- Holds the rear loop of an extension spring on the forearm cuff of a hand orthosis.
- Spring loops are 7.1 mm inside with 0.7 mm wire, or 7.3 mm with 0.6 mm wire. The springs are 8.5 mm across.
- The spring pulls forward about 11.5 mm above the mounting face, at anything from 8 degrees towards the face to 26 degrees away from it.
- Below the face there is solid plastic to sink a fixing up to 8 mm deep.
- Neighbouring springs lie 12 mm apart.
- Pull: up to 11 N, repeated 400 times an hour.
- Therapists swap springs by hand, and a spring that goes slack must not drop off.
- The hook must not turn under load.
- Indoors; 250 a year.

A loop that must go on by hand yet stay on when slack calls for a nearly closed curl. This one wraps 245 degrees and leaves a 1.4 mm mouth, twice the thickest wire.

The section is an oval cut by two flats, 5.2 × 6.2 mm. Its longest diagonal is about 6.7 mm, so it passes through the 7.1 mm loop. At 11 N, 11.5 mm above the face, the stem sees 127 N mm. On a modulus of about 19 mm³ that is 7 MPa, which PLA bears easily.

The hook is filament-printed solid, lying on one flat. The beads then follow the curl, and the pull doesn't peel layers apart. The same section carries on 8 mm below the face as a shank to be glued in; being oval, it can't turn. Its end is chamfered to start in the socket, and the curl's tip is rounded so that the loop slides over it.

The part in CadQuery (millimetres):

```python
"""Hook, lying on its side as printed: the mounting face is at y = 0, y points away from it and x forward, along the pull."""

import math

import cadquery as cq

EDGE = 0.4
HOOK_SECTION = (5.2, 6.2)
HOOK_OVAL = 7.2  # across the oval that the two flats are cut from
HOOK_STEM = 4.2
HOOK_NECK_R = 3.2
HOOK_CURL_R = 4.1
HOOK_WRAP = 245  # leaves a mouth of 1.4 for the spring's wire
HOOK_SHANK = 8

section = (
    cq.Sketch()
    .ellipse(HOOK_SECTION[0] / 2, HOOK_OVAL / 2)
    .rect(2 * HOOK_OVAL, HOOK_SECTION[1], mode="i")
)
half_section = (
    section.copy()
    .push([(HOOK_OVAL, 0)])
    .rect(2 * HOOK_OVAL, 2 * HOOK_OVAL, mode="i")
    .reset()
)

curl_end = math.radians(HOOK_WRAP - 90)
outward = (math.cos(curl_end), math.sin(curl_end), 0)
along = (-math.sin(curl_end), math.cos(curl_end), 0)
tip_x = HOOK_NECK_R + HOOK_CURL_R * outward[0]
tip_y = HOOK_STEM + HOOK_NECK_R + HOOK_CURL_R * (1 + outward[1])

path = (
    cq.Workplane("XY")
    .moveTo(0, -HOOK_SHANK)
    .lineTo(0, HOOK_STEM)
    .tangentArcPoint((HOOK_NECK_R, HOOK_STEM + HOOK_NECK_R), relative=False)
    .tangentArcPoint((tip_x, tip_y), relative=False)
)
hook = (
    cq.Workplane("XZ", origin=(0, -HOOK_SHANK, 0))
    .placeSketch(section)
    .sweep(path)
    .faces("<Y")
    .edges()
    .chamfer(EDGE)
)
tip = (
    cq.Workplane(cq.Plane(origin=(tip_x, tip_y, 0), xDir=outward, normal=along))
    .placeSketch(half_section)
    .revolve(180, (0, 0, 0), (0, -1, 0))
)

result = hook.union(tip)
```
